At the outgoing end of each fuse in a 600 V, 30 A switch, a conductor must join the fuse clip to the cable lug. It lies flat on a moulded pad that runs from -11 to 37 mm along its line, measured from the M5 bolt that holds the lug. That bolt comes up from below; its head and 11 mm washer sit in an 11.8 mm socket in the pad. The lug's foot covers -7 to 6 mm. The clip is 14 mm wide along the line, centred at 16 mm, on two 2.5 mm rivets 6.4 mm apart, whose lower heads sit in a recess 2.5 mm deep in the pad, and a 4.2 mm tapping screw enters the pad at 31 mm. Two fuse stops, 15 mm apart, flank the line between 5 and 9 mm. Poles are 48 mm apart and need 25 mm of air between live parts. Current density may reach 3.5 A/mm². Dry indoor use, 12,000 a year.

The conductor has to pass between two fuse stops 15 mm apart, and that sets its width: 14 mm, with 0.5 mm free on each side. Between neighbouring poles this leaves 48 - 14 = 34 mm of air, against the 25 asked.

It is 2 mm copper, pierced and blanked flat in one die, which 12,000 a year pay for, and tinned to keep its bolted joint from oxidising. The weakest section is beside the 5.5 mm bolt hole: 30 A through 8.5 x 2 mm is 1.8 A/mm².

The blank is 44 mm long. One end stops 7 mm beyond the bolt, level with the lug's foot, and the other 6 mm beyond the tapping screw. Clip and lug sit side by side between these ends, with 3 mm between them.

Only one screw goes into the moulding. The lug bolt's head and washer, caught in their socket, hold the other end sideways, so the terminal can't swing.

The part in build123d (millimetres):

```python
"""Load terminal. The lug bolt, from which the brief measures, is at y = -42; the clip lies toward +y, and the pad's face is z = 0."""

from build123d import *

MEDIUM = 2
M5_HOLE = 5.5
SMALL_HOLE = 2.6
RIVET_PAIR = (-3.2, 3.2)
TAPPING_HOLE = 4.8
STRAP = 14
FUSE_LENGTH = 127
FUSE_Y = 31
FERRULE = 13
CLIP_Y = [FUSE_Y + side * (FUSE_LENGTH - FERRULE) / 2 for side in (1, -1)]
TERMINAL_SCREW_Y = -11
LUG_Y = -42
LOW = (Align.CENTER, Align.CENTER, Align.MIN)


def plate(points, t, plane=Plane.XY):
    """A flat of thickness t; a third number rounds that corner."""
    with BuildPart() as flat:
        with BuildSketch(plane) as outline:
            Polygon(*[p[:2] for p in points], align=None)
            for x, y, r in (p for p in points if len(p) == 3):
                fillet(outline.vertices().sort_by_distance((x, y))[0], r)
        extrude(amount=t, dir=plane.z_dir)
    return flat.part


def oblong(x0, x1, y0, y1, r=0):
    return [(*p, r) if r else p for p in ((x0, y0), (x1, y0), (x1, y1), (x0, y1))]


def holes(points, d, depth, plane=Plane.XY):
    with BuildPart() as cores:
        with Locations(plane), Locations(*points):
            Cylinder(d / 2, depth, align=LOW)
    return cores.part


def cut(tool):
    add(tool, mode=Mode.SUBTRACT)


with BuildPart() as terminal:
    add(plate(oblong(-STRAP / 2, STRAP / 2, LUG_Y - 7, TERMINAL_SCREW_Y + 6, 2), MEDIUM))
    cut(holes([(0, LUG_Y)], M5_HOLE, MEDIUM))
    cut(holes([(0, CLIP_Y[1] + v) for v in RIVET_PAIR], SMALL_HOLE, MEDIUM))
    cut(holes([(0, TERMINAL_SCREW_Y)], TAPPING_HOLE, MEDIUM))

result = terminal.part
```
